- Sleeve that keeps two ball bearings apart inside a small hand roller.
- It sits on a fixed 6.99 mm axle. The axle's journal has a 0.25 mm chamfer at its leading end.
- Bearings: the facing sides are 15 mm apart. Only the inner rings, 7 mm bore and 11.8 mm outside, may be touched; the shields and outer rings beyond them turn.
- Round it turns the roller's bore, 20 mm across and 15 mm long between the bearings. The sleeve's length must match that bore's within 0.03 mm, or the balls are loaded sideways.
- A nut clamps the stack with up to 1,700 N.
- When the roller is off, the sleeve lies loose in it, and the axle must still find its way through.
- Mass: 15 g at most. The space is shielded, but some damp may enter.
- 4,000 a year.

The awkward moment is refitting the roller, when a thin sleeve would drop and block the axle. So the body is 19.5 mm across and can fall only 0.25 mm in the 20 mm bore. The 7.2 mm bore and its 0.3 mm chamfers, with the chamfer on the journal, pick up about 0.65 mm.

A body that large would weigh about 27 g in steel. In aluminium 6061-T6 it weighs 9 g.

At each end a nose, 11 mm across and 1 mm long, touches the inner ring alone and holds the body clear of the turning parts. The clamp presses on 47 mm2 there, which gives 1,700 / 47 = 36 MPa, an easy load for this alloy.

The sleeve is turned and drilled from bar. Both ends are faced square to a length of 15 mm, the one size that needs close control.

CAD program (CadQuery, mm):

```python
"""Spacer."""

import cadquery as cq

BEARING_BORE = 7
BEARING_W = 7
DRUM_L = 40
MOUTH_DEPTH = 8.5
LAND_D = 20  # each outer ring is pressed home on one shoulder of this land
BEARING_SUNK = 2.5  # from the roller's end, where the lengths start, to the first bearing
LAND_FROM = BEARING_SUNK + BEARING_W
LAND_TO = DRUM_L - MOUTH_DEPTH - BEARING_W
EDGE = 0.3
SPACER_L = LAND_TO - LAND_FROM  # matched to the land within 0.03, which the bearings' end play takes up
SPACER_D = LAND_D - 0.5  # the land centres it while the drum is off the axle
SPACER_BORE = BEARING_BORE + 0.2
NOSE_D, NOSE_L = 11, 1  # each end touches an inner ring only


def rims(part, diameter):
    """The circular edges of one diameter."""
    return part.edges("%CIRCLE").filter(lambda e: abs(2 * e.radius() - diameter) < 1e-3)


spacer = (
    cq.Workplane("XY")
    .circle(NOSE_D / 2)
    .extrude(SPACER_L)
    .union(
        cq.Workplane("XY", origin=(0, 0, NOSE_L))
        .circle(SPACER_D / 2)
        .extrude(SPACER_L - 2 * NOSE_L)
    )
    .faces(">Z")
    .workplane()
    .hole(SPACER_BORE)
)
spacer = rims(spacer, SPACER_D).add(rims(spacer, SPACER_BORE)).chamfer(EDGE)

result = spacer
```
